Inside a closed and greased barrel, two nested coil springs are squeezed between two flat seats that in use lie 580 apart at most and 342 at least, or some 306 in an overrun that folds the robot arm's stop buffer to half its length, and one of these parts on each seat must keep the springs in line; that makes 240 a year. Each seat has a round boss 64.08 across, 30 high on one and 47.5 on the other, with a 38.1 rod moving through the middle. The inner spring is 96 inside and 122 outside and presses with up to 5 kN, the outer one is 130 inside and stands on the seat itself, and both rub on whatever guides them at every stroke.

The inner spring is the slender one: 109 mean diameter on a length of up to 570. I give it a sleeve from each end, 92 outside, which leaves it 2 all round. Each guide is 150 long. Two facing each other leave 42 at the closest approach in use and some 6 in the overrun, and at the longest only 280 of the spring is unsupported, about 2.6 diameters.

A flange at the foot, 128 by 5, centres the outer spring with 1 all round and gives the inner one its seat. There 5 kN spreads over some 4,450 mm², about 1 MPa, which acetal bears easily. Acetal also slides on steel wire without scoring it, and a scored spring breaks early.

The 64 bore grips the boss by 0.08 and clears the rod. For 240 a year I turn the guide from thick-walled tube and save the cost of a mould.

The model, in build123d:

```python
"""Spring guide. One at each end keeps the inner spring straight: at most 280 of it is free, on a mean diameter of 109. Its flange centres the outer one."""

from build123d import *

EDGE = 0.8
SPRING_BOSS = 64
GUIDE, GUIDE_FLANGE = (92, 150), (128, 5)


def xy(point):
    return point.X, point.Y


def turned(points, edge=EDGE):
    """A body of revolution about Z from its half section (r, z), with its outside corners broken."""
    area = sum(a[0] * b[1] - b[0] * a[1] for a, b in zip(points, points[1:] + points[:1]))
    points = [Vector(p) for p in (points if area > 0 else points[::-1])]
    section = []
    for before, corner, after in zip(points[-1:] + points, points, points[1:] + points[:1]):
        come, leave = corner - before, after - corner
        if edge and corner.X > 0 and come.normalized().cross(leave.normalized()).Z > 0.99 and min(come.length, leave.length) > 2.2 * edge:
            section += [corner - come.normalized() * edge, corner + leave.normalized() * edge]
        else:
            section.append(corner)
    with BuildPart() as body:
        with BuildSketch(Plane.XZ):
            Polygon(*[xy(p) for p in section], align=None)
        revolve(axis=Axis.Z)
    return body.part


def steps(z, *lengths):
    """A stepped contour from z on: each (diameter, z at its end)."""
    points = []
    for d, end in lengths:
        points += [(d / 2, z), (d / 2, end)]
        z = end
    return points


def shaft(z, *lengths, bore=0, edge=EDGE):
    """A stepped shaft or sleeve; bore is one diameter or a contour from steps() that runs the same way."""
    inside = bore if isinstance(bore, list) else steps(z, (bore, lengths[-1][1]))
    return turned(steps(z, *lengths) + inside[::-1], edge)


result = shaft(0, GUIDE_FLANGE, GUIDE, bore=SPRING_BOSS)
```
